- Second-stage rotor of an oil-sealed vacuum pump, 1430 rpm. It slides onto the shaft after the plate between the stages is in place.
- Chamber: grey iron, bore 128 mm, 34 mm long, its centre 9 mm below the shaft.
- Gap between rotor and bore at the top: 0.05 mm. End clearance: 0.08 mm in all. Both must hold with oil at 80 °C.
- Shaft: steel, 24.96 mm, with an 8 × 7 × 25 mm key sunk 4 mm. The fit must have no play.
- Two opposed vanes, each 36 mm deep and 9.9 mm thick, stay pressed on the bore.
- Two springs, 6.4 mm across, push the vanes apart. They pass through the shaft 8 mm either side of the rotor's middle, at right angles to the key.
- 1,000 a year.

Two narrow gaps rule this part. The radius is 64 − 9 − 0.05 = 54.95 mm and the length 34 − 0.08 = 33.92 mm. An aluminium rotor would be lighter, but with 60 °C of heating its radius would outgrow the iron bore by 55 × 0.000012 × 60 = 0.04 mm and nearly close the top gap. C45 grows much as iron does.

I turn the disc and grind its bore together with the outside, because any run-out between them comes off the 0.05 mm. The bore is 24.96 mm, a push fit on the shaft. A broached keyway, 8 mm wide, clears the top of the key by 0.3 mm, so the key drives the rotor without pushing it off centre.

The vane slots are 10 mm wide and open at both ends. They stop 18 mm from the axis. At the top of the turn a vane's back edge is at 55 − 36 = 19 mm, so it never touches the bottom. Two 7 mm holes join the slots for the springs.

The part in build123d (millimetres):

```python
"""Second rotor."""

from math import radians, tan
from typing import NamedTuple
from build123d import *

BORE = 128
ROTOR_D = 110
SEAL_GAP = 0.05
END_PLAY = 0.08
STAGE_1 = 136
STAGE_2 = 34
JOURNAL = 25
BUSH_PLAY = 0.04
SLOT_W = 10
SLOT_ROOT = 18
SPRING_HOLE = 7
SPRINGS = {STAGE_1: (-48, -16, 16, 48), STAGE_2: (-8, 8)}  # from the middle of the stage
KEY_W = 8
KEY_ROOM = 3.3
POINT, LARGEST_DRILL = tan(radians(20)), 25  # slope of a drill's point; larger drills are flat
LEAD = tan(radians(30))  # slope of a lead-in
UP = (Align.CENTER, Align.CENTER, Align.MIN)
CUT = Mode.SUBTRACT
WAYS = {"+X": (1, 0, 0), "-X": (-1, 0, 0), "+Y": (0, 1, 0), "-Y": (0, -1, 0), "+Z": (0, 0, 1), "-Z": (0, 0, -1)}


class Holes(NamedTuple):
    """Holes of one size. how: drill, ream, flat (a milled recess) or bore (a fit); a pitch means tapped; lead: width of the lead-in."""
    name: str
    places: list
    way: str
    d: float
    depth: float
    how: str = "drill"
    pitch: float = 0
    thread: float = 0
    lead: float = 0

    @property
    def core(self):
        return self.d if self.how == "ream" else round(self.d - self.pitch + 0.01, 1)


def drill(table, point=POINT):
    for h in table:
        with Locations(*[Plane(p, z_dir=WAYS[h.way]) for p in h.places]):
            Cylinder(h.core / 2, h.depth, align=UP, mode=CUT)
            if h.pitch:
                Cylinder(h.d / 2, h.thread, align=UP, mode=CUT)
            if h.lead:
                Cone(h.d / 2 + h.lead, h.d / 2, h.lead / LEAD, align=UP, mode=CUT)
            if h.how == "drill" and point and h.core <= LARGEST_DRILL:
                with Locations((0, 0, h.depth)):
                    Cone(h.core / 2, 0, h.core / 2 * point, align=UP, mode=CUT)


def block(x, y, z, mode=Mode.ADD):
    with Locations((sum(x) / 2, sum(y) / 2, sum(z) / 2)):
        Box(*(abs(b - a) for a, b in (x, y, z)), mode=mode)


ROTOR_R = ROTOR_D / 2 - SEAL_GAP
JOURNAL_R = (JOURNAL - BUSH_PLAY) / 2


def spring_holes(length):
    return Holes("spring holes", [(SLOT_ROOT, 0, z) for z in SPRINGS[length]], "-X", SPRING_HOLE, 2 * SLOT_ROOT + 1)


def vane_slots(length):
    for side in (-1, 1):
        block((side * SLOT_ROOT, side * BORE), (-SLOT_W / 2, SLOT_W / 2), (-length / 2, length / 2), CUT)
    drill([spring_holes(length)])


with BuildPart() as rotor:
    Cylinder(ROTOR_R, STAGE_2 - END_PLAY)
    Hole(JOURNAL_R)  # ground with the outside, to a push fit on the shaft
    block((-KEY_W / 2, KEY_W / 2), (0, JOURNAL / 2 + KEY_ROOM), (-STAGE_2, STAGE_2), CUT)
    vane_slots(STAGE_2)

result = rotor.part
```
